This part separates a drill rotor's core from its shaft, so that a winding fault can't reach the chuck, and it carries the torque between them. Positions run rearward from the core's front face.

- Shaft: 12 mm, knurled, from -23 to 72 mm. Metal bushes stop against both its end shoulders.
- Core: 0 to 52 mm, bore 14.4 mm, with four 1 mm round notches centred on the bore, 90° apart.
- An end insulator on each core face: 2.2 mm thick, bore 15.2 mm, with four 2 mm round notches centred on its bore, 15° round from the core's. It must be held and lined up.
- Winding reaches -14.8 mm in front. Leads lie along the part as far as 64.7 mm.
- A commutator socket, 14.7 mm at its narrowest, covers 66 to 72 mm.
- Torque: 2.3 N m at stall.
- Solid insulation at least 1 mm; surface path from wire to shaft at least 8 mm.
- 100,000 a year.

A loose tube would rely on friction, so this is bakelite, transfer moulded with shaft and core as inserts. It grips the knurl and fills the core's notches. At stall those four keys carry 2.3 / 0.0072 = 320 N over 208 mm², or 1.5 MPa. The wall under the core is 1.2 mm.

On each core face stands a collar of 15.3 mm. It overlaps the core by 0.45 mm all round, which clamps the stack, and is 0.1 mm larger than the end insulator's bore, which makes a press fit. Four lugs on it set the angle.

Beyond the collars the sleeve tapers from 15 to 14.4 mm, to leave the mould and enter the socket. It stops 0.5 mm short of each shoulder, so the bushes seat on steel.

The gate is sunk 0.6 mm in the front end, so its stub can't stand proud. There the path from the winding is 7.1 mm along and 1.2 mm down, 8.3 mm in all. From the leads at the rear it is 6.8 and 1.2 mm, just 8.0 mm, which leaves nothing for a lead that strays rearward.

CAD program (CadQuery, mm):

```python
"""Shaft insulation. Moulded between shaft and stack."""

import cadquery as cq

SLOTS, SHEETS, SHEET = 12, 104, 0.5
PITCH, CORE_L = 360 / SLOTS, SHEETS * SHEET
CORE_BORE, KEYS, KEY_D = 14.4, 4, 1  # notches under the teeth, which the shaft insulation fills
BODY_D, BODY_START, BODY_END = 12, -23, 72  # the insulated length; its shoulders stop the bushes
NECK_D, SHUT_OFF = 15, 0.5  # the sleeve beside the core, and how far it ends short of each shoulder
STAR_BORE, STAR_PRESS, LUG_D, LUG_ANGLE = 15.2, 0.1, 2, PITCH  # the end insulators are pressed on collars, and lined up by lugs
STAR_T = 2.2
POCKET_D, POCKET_DEPTH = 2.4, 0.6  # the gates of sleeve and end insulator are sunk, so that no vestige stands proud
SLEEVE_GATE_R = 6.9  # in the sleeve's front end
DRAFT = 1

bore, neck = CORE_BORE / 2, NECK_D / 2
ends = [[(bore, face), (neck, face), (bore, end - way * SHUT_OFF), (0, end - way * SHUT_OFF)]
        for face, end, way in ((0, BODY_START, -1), (CORE_L, BODY_END, 1))]

keys = cq.Workplane("XY").polarArray(bore, 0, 360, KEYS).circle(KEY_D / 2).extrude(CORE_L)

outline = (
    cq.Sketch()
    .circle((STAR_BORE + STAR_PRESS) / 2)
    .parray(STAR_BORE / 2, LUG_ANGLE - PITCH / 2, 360, KEYS)
    .circle(LUG_D / 2)
    .reset()
    .clean()
)
collar = cq.Workplane("XY", origin=(0, 0, CORE_L)).placeSketch(outline).extrude(STAR_T, taper=DRAFT)

pocket = (
    cq.Workplane("XY", origin=(SLEEVE_GATE_R, 0, BODY_START + SHUT_OFF))
    .box(POCKET_D, POCKET_D, 2 * POCKET_DEPTH)
)

sleeve = (
    cq.Workplane("XZ")
    .polyline(ends[0][::-1] + ends[1])
    .close()
    .revolve(360, (0, 0, 0), (0, 1, 0))
    .union(keys)
    .union(collar)
    .union(collar.mirror("XY", (0, 0, CORE_L / 2)))
    .faces("<Z")
    .workplane()
    .hole(BODY_D)
    .cut(pocket)
)

result = sleeve
```
